- Drives a linear axis by hauling its carriage along a fixed belt, 100 mm for each turn.
- Belt: HTD 5M, 20 wide, wrapped 216° round the pulley. Peak pull is 880 N, so 14 N·m, and it reverses often. No play is allowed on the shaft.
- Shaft: seat 14.04 diameter, with a 5 × 5 × 20 key at the pulley's middle. A collar on one side and a loose ring on the other, both 17 diameter, stand 24 apart and hold it endways.
- The bearings' faces are 30 apart.
- A fixed roof of 36 diameter surrounds the pulley's upper half.
- The belt must not wander off sideways. Two steel side rings, 23.1 bore and 1.21 thick, are supplied for this and must be held for good.
- Quantity: 500 a year.

A 100 mm feed at 5 mm pitch means 20 teeth. I start from toothed bar in 6061-T6, so no teeth have to be cut. It is sawn, turned and broached.

The body is 24 long between collar and ring. At each end it is turned down to 23 diameter as a seat for a side ring, which leaves 21.6 mm of teeth for the 20 mm belt. A thin rim, 21 inside, stands out at each end and is swaged over the ring. It ends 0.6 mm past the body, so it clears the bearings by 2.4 mm.

The bore is 14 H6, a press fit on the 14.04 seat, so reversing finds no play. The key backs it up. It stands 2 mm out of the shaft. If it carried all 14 N·m alone, it would press on the keyway with 2,000 N / (15 × 2) = 67 MPa. Between the keyway's floor and the tooth grooves 3.7 mm of metal remains.

The part in CadQuery (millimetres):

```python
"""Pulley."""

import math
import cadquery as cq

KEYWAY = {4: (2.5, 1.8), 5: (3, 2.3)}  # DIN 6885: depth in the shaft, in the hub
LEAD_IN = 0.5
BELT_PITCH = 5
BELT_LAND = 0.57
GROOVE_W, GROOVE_DEEP, TIP_R = 3.2, 2.2, 0.45
PULLEY_TEETH, PULLEY_L, PULLEY_BORE, PULLEY_KEY = 20, 24, 14, (5, 20)
PULLEY_R = PULLEY_TEETH * BELT_PITCH / (2 * math.pi)
FLANGE_T = 1.21
FLANGE_SEAT = 23
RIM_BORE, RIM_D, RIM_H = 21, 24.4, 0.6  # the rim that is swaged over each flange


def pulley_section():
    tip = PULLEY_R - BELT_LAND
    half = GROOVE_W / 2
    bottom = tip - GROOVE_DEEP

    # centre of the tip rounding beside a groove that lies on +x
    cy = half + TIP_R
    cx = math.sqrt((tip - TIP_R) ** 2 - cy**2)
    lean = math.atan2(cy, cx)
    mid = (math.pi / 2 - lean) / 2
    land = (tip * math.cos(lean), tip * math.sin(lean))
    crest = (cx + TIP_R * math.cos(mid), cy - TIP_R * math.sin(mid))

    def turned(x, y, angle):
        c, s = math.cos(angle), math.sin(angle)
        return (x * c - y * s, x * s + y * c)

    step = 2 * math.pi / PULLEY_TEETH
    section = cq.Workplane("XY").moveTo(*turned(land[0], -land[1], step / 2))
    for i in range(PULLEY_TEETH):
        a = (i + 0.5) * step
        section = (
            section.threePointArc(turned(crest[0], -crest[1], a), turned(cx, -half, a))
            .lineTo(*turned(bottom + half, -half, a))
            .threePointArc(turned(bottom, 0, a), turned(bottom + half, half, a))
            .lineTo(*turned(cx, half, a))
            .threePointArc(turned(*crest, a), turned(*land, a))
            .threePointArc(turned(tip, 0, a + step / 2), turned(land[0], -land[1], a + step))
        )
    return section.close()


end = PULLEY_L / 2

pulley = pulley_section().extrude(end - FLANGE_T, both=True)
pulley = pulley.union(cq.Workplane("XY").circle(FLANGE_SEAT / 2).extrude(end, both=True))
for z in (-end - RIM_H, end):
    rim = (
        cq.Workplane("XY", origin=(0, 0, z))
        .circle(RIM_D / 2)
        .circle(RIM_BORE / 2)
        .extrude(RIM_H)
    )
    pulley = pulley.union(rim)

pulley = pulley.cut(cq.Workplane("XY").circle(PULLEY_BORE / 2).extrude(end, both=True))
pulley = (
    pulley.edges("%CIRCLE")
    .filter(lambda e: abs(2 * e.radius() - PULLEY_BORE) < 0.05)
    .chamfer(LEAD_IN)
)

keyway = cq.Workplane("XY").box(
    PULLEY_BORE / 2 + KEYWAY[PULLEY_KEY[0]][1],
    PULLEY_KEY[0],
    PULLEY_L,
    centered=(False, True, True),
)
result = pulley.cut(keyway)
```
